Here is the top of a slide's carriage: tools bolt to it, and a fixed steel strip must pass through it. Zero is the saddle's top, at its centre.

- Saddle, 32 wide: M4 at ±11, ±14.5; 4 mm dowels at x −3, y ±14.5, standing up 5.
- Tool plate: M5 at x ±31.5, y 0 and ±36; 4 mm dowels at y ±18. It presses with 400 N down or 200 N along y.
- Strip, 47 wide, enters at z −1.5 and must clear the saddle screws. Two 4 mm rods, 40 long, at y ±21.5, z 4.9 carry it.
- Rollers 11 x 47.4 on 5 mm axles at y ±58.5, z 4.1. An M3 set screw from above, at x 27, bears on a flat of each axle and keeps it from turning.
- Plastic cover, 80 x 133, with 2 mm walls: its roof runs between the pads, the underside at z 12, and its ends enclose whatever holds the axles.
- Oil goes in from the right side and out below at (7, −8) and (11.5, 8).
- Switch flag: two M3 on the right, y 28 and 44.

The body's top is 1 below zero; 32 is free above. 1,000 a year, dusty air.

Load has to pass beside the strip, so the table is two pads joined by a low bridge. It is milled from 6061-T6 plate and black anodised.

The pads are 15 mm wide, 102 mm long and 15 mm high, enough for M5 threads 10 mm deep. The bridge is 6.5 mm thick, with ramps at 20° for the strip and grooves for the rods. The saddle's screws sink into it.

With 200 N on each pad, 15.5 mm outside the saddle's edge, the bridge sees 3.1 N m. Counting only the 33 mm of width that the oil ways leave between the rod grooves, that is 3,100 / (33 × 6.5² / 6) = 13 MPa.

Ears reach out to y ±64 to hold the axles in 5.1 mm holes. One dowel hole is round and the other slotted, so the spacing can't bind. Both oil ways are drilled from the right side, with 6 mm seats for press-in oilers.

CAD program (CadQuery, mm):

```python
"""Table."""

from math import radians, sin, sqrt, tan
import cadquery as cq

PITCH = {3: 0.5, 4: 0.7, 5: 0.8, 6: 1.0}
CLEAR = {3: 3.4, 4: 4.5, 5: 5.5}
COUNTERBORE = {3: (6, 3.5), 4: (7.5, 4), 5: (9.5, 5.5)}  # diameter, depth
DRILL_POINT = 140
PIN_LEAD_IN = 0.3
REAM_STOCK, REAM_ROOM, PRESS = 0.2, 1, 0.02
DOWEL_D = 4
DOWEL_SLOT = 0.8
BODY_W = 80
STRIP_Z = 76.5
DOWEL_DEPTH = 6
FIT = 0.04
NUT_D = 28
NUT_OIL_ANGLE = 30
TABLE_Z, TABLE_H, TABLE_L, PAD_W = 78, 15, 102, 15
LOAD_X, LOAD_PITCH, LOAD_THREAD = 31.5, 18, 10
LOAD_THREADS = [(side * LOAD_X, side * k * LOAD_PITCH) for side in (-1, 1) for k in (-2, 0, 2)]
LOAD_PINS = [(side * LOAD_X, side * k * LOAD_PITCH) for side in (-1, 1) for k in (-1, 1)]
FLAG_YS, FLAG_Z, FLAG_THREAD = (28, 44), 8, 6  # M3 for a limit switch flag
OILER_Y, OILER_Z, OILER_D, OILER_L = 8, 4, 6, 6
CHANNEL_W, BRIDGE_T, BRIDGE_FLAT, BRIDGE_END, BRIDGE_R = 48, 6.5, 21.5, 35, 4.5
EAR_X, EAR_Y, EAR_H = 37.5, 64, 11
TABLE_SCREWS = [(-11, -14.5), (11, -14.5), (11, 14.5), (-11, 14.5)]
TABLE_DOWELS = [(-3, -14.5), (-3, 14.5)]  # off centre, so that the oil ways meet
COVER_H = 14
COVER_WALL = 2
OIL_WAY_D, DROP_D = 3, 2.5
NUT_DROP, GUIDE_DROP = (NUT_D / 2 * sin(radians(NUT_OIL_ANGLE)), -OILER_Y), (11.5, OILER_Y)
OIL_DROPS = [NUT_DROP, GUIDE_DROP]
STRIP_T, HUMP_ANGLE, HUMP_R, CROWN_L = 0.1, 20, 75, 2
GLIDE_D, GLIDE_L, GLIDE_Y, GLIDE_PLAY = 4, 40, BRIDGE_FLAT, 0.05  # the rods form the bridge's crests
ROLLER_Y = 58.5
ROLLER_D = 11
AXLE_HOLE = 5.1
ROLLER_Z = STRIP_Z + STRIP_T + ROLLER_D / 2
AXLE_UP = ROLLER_Z - TABLE_Z
AXLE_HOLES = [(-ROLLER_Y, AXLE_UP), (ROLLER_Y, AXLE_UP)]
FLAT_X = 27
AXLE_THREAD = 6
AXLE_SCREWS = [(FLAT_X, y) for y, _ in AXLE_HOLES]
HUMP_FOOT_Y = ROLLER_Y - (HUMP_R + STRIP_T) * tan(radians(HUMP_ANGLE / 2))
CREST_Y = CROWN_L / 2 + HUMP_R * tan(radians(HUMP_ANGLE / 2))
HUMP_H = (HUMP_FOOT_Y - CREST_Y) * tan(radians(HUMP_ANGLE))
GLIDE_UP = STRIP_Z + HUMP_H - HUMP_R + sqrt((HUMP_R - GLIDE_D / 2) ** 2 - (GLIDE_Y - CROWN_L / 2) ** 2) - TABLE_Z


def placed(plane, points, tool):
    return plane.pushPoints(points).eachpoint(lambda place: tool.val().moved(place), True)


def on_top(z, points, tool):
    return placed(cq.Workplane("XY", origin=(0, 0, z)), points, tool)


def on_bottom(z, points, tool):
    plane = cq.Plane((0, 0, z), (1, 0, 0), (0, 0, -1))
    return placed(cq.Workplane(plane), [(x, -y) for x, y in points], tool)


def on_side(x, points, tool):
    """Places (y, z) on a face that looks along +x."""
    return placed(cq.Workplane("YZ", origin=(x, 0, 0)), points, tool)


def point_length(d):
    return d / 2 / tan(radians(DRILL_POINT / 2))


def core_depth(d, thread):
    return thread + 3 * PITCH[d]


def cone_down(r_top, r_bottom, height, z=0):
    return cq.Workplane(obj=cq.Solid.makeCone(r_top, r_bottom, height, cq.Vector(0, 0, z), cq.Vector(0, 0, -1)))


def bored(d, depth, lead_in=0):
    hole = cq.Workplane("XY").circle(d / 2).extrude(-depth)
    if lead_in:
        hole = hole.union(cone_down(d / 2 + lead_in, d / 2, lead_in))
    return hole


def drilled(d, depth):
    return bored(d, depth).union(cone_down(d / 2, 0, point_length(d), -depth))


def tapped(d, thread, lead_in=0):
    return drilled(d - PITCH[d], core_depth(d, thread)).union(bored(d, thread, lead_in))


def reamed(d, depth, tight=0):
    return drilled(d - REAM_STOCK, depth + REAM_ROOM).union(bored(d - tight, depth, PIN_LEAD_IN))


def counterbored(d, through):
    return bored(CLEAR[d], through).union(bored(*COUNTERBORE[d]))


ENDS = [(0, -EAR_Y), (0, EAR_Y)]
UP = (True, True, False)

channels = (
    cq.Workplane("XY")
    .pushPoints(ENDS)
    .box(CHANNEL_W, 2 * (EAR_Y - BRIDGE_END), TABLE_H, centered=UP)
    .edges("|Z")
    .fillet(BRIDGE_R)
)
table = (
    cq.Workplane("XY")
    .box(BODY_W, TABLE_L, TABLE_H, centered=UP)
    .union(cq.Workplane("XY").box(2 * EAR_X, 2 * EAR_Y, TABLE_H, centered=UP))
    .cut(channels)
)
table = table.cut(
    cq.Workplane("XY", origin=(0, 0, EAR_H))
    .pushPoints(ENDS)
    .box(BODY_W, 2 * EAR_Y - TABLE_L, TABLE_H, centered=UP)
)
table = table.cut(
    cq.Workplane("XY", origin=(0, 0, COVER_H - COVER_WALL))
    .box(BODY_W - 2 * PAD_W, TABLE_L, TABLE_H, centered=UP)
)  # ledges under the cover

ramp_end = BRIDGE_FLAT + BRIDGE_T / tan(radians(HUMP_ANGLE))
table = table.cut(
    cq.Workplane("YZ")
    .polyline([(-ramp_end, 0), (-BRIDGE_FLAT, BRIDGE_T), (BRIDGE_FLAT, BRIDGE_T), (ramp_end, 0),
               (ramp_end, TABLE_H), (-ramp_end, TABLE_H)])
    .close()
    .extrude(CHANNEL_W / 2, both=True)
)  # the strip's way over the bridge
table = table.cut(
    cq.Workplane("XY", origin=(0, 0, GLIDE_UP - GLIDE_D / 2))
    .pushPoints([(0, -GLIDE_Y), (0, GLIDE_Y)])
    .slot2D(GLIDE_L + GLIDE_D + GLIDE_PLAY, GLIDE_D + GLIDE_PLAY)
    .extrude(GLIDE_D)
)

table = table.cut(on_top(TABLE_H, LOAD_THREADS, tapped(5, LOAD_THREAD, lead_in=PIN_LEAD_IN)))
table = table.cut(on_top(TABLE_H, LOAD_PINS, reamed(DOWEL_D, DOWEL_DEPTH)))
table = table.cut(on_top(BRIDGE_T, TABLE_SCREWS, counterbored(4, BRIDGE_T)))
table = table.cut(on_bottom(0, TABLE_DOWELS, bored(DOWEL_D, BRIDGE_T, PIN_LEAD_IN)))
table = table.cut(
    cq.Workplane("XY")
    .pushPoints([TABLE_DOWELS[1]])
    .slot2D(DOWEL_SLOT + DOWEL_D + FIT, DOWEL_D + FIT, 90)
    .extrude(BRIDGE_T)
)
table = table.cut(on_side(EAR_X, AXLE_HOLES, bored(AXLE_HOLE, 2 * EAR_X)))
table = table.cut(on_top(EAR_H, AXLE_SCREWS, bored(3, AXLE_THREAD)))
table = table.cut(on_side(BODY_W / 2, [(y, FLAG_Z) for y in FLAG_YS], tapped(3, FLAG_THREAD)))
for x, y in OIL_DROPS:
    oiler = [(y, OILER_Z)]
    table = table.cut(on_side(BODY_W / 2, oiler, reamed(OILER_D, OILER_L, PRESS)))
    table = table.cut(on_side(BODY_W / 2, oiler, drilled(OIL_WAY_D, BODY_W / 2 - x + DROP_D / 2)))
table = table.cut(on_bottom(0, OIL_DROPS, drilled(DROP_D, OILER_Z)))

result = table
```
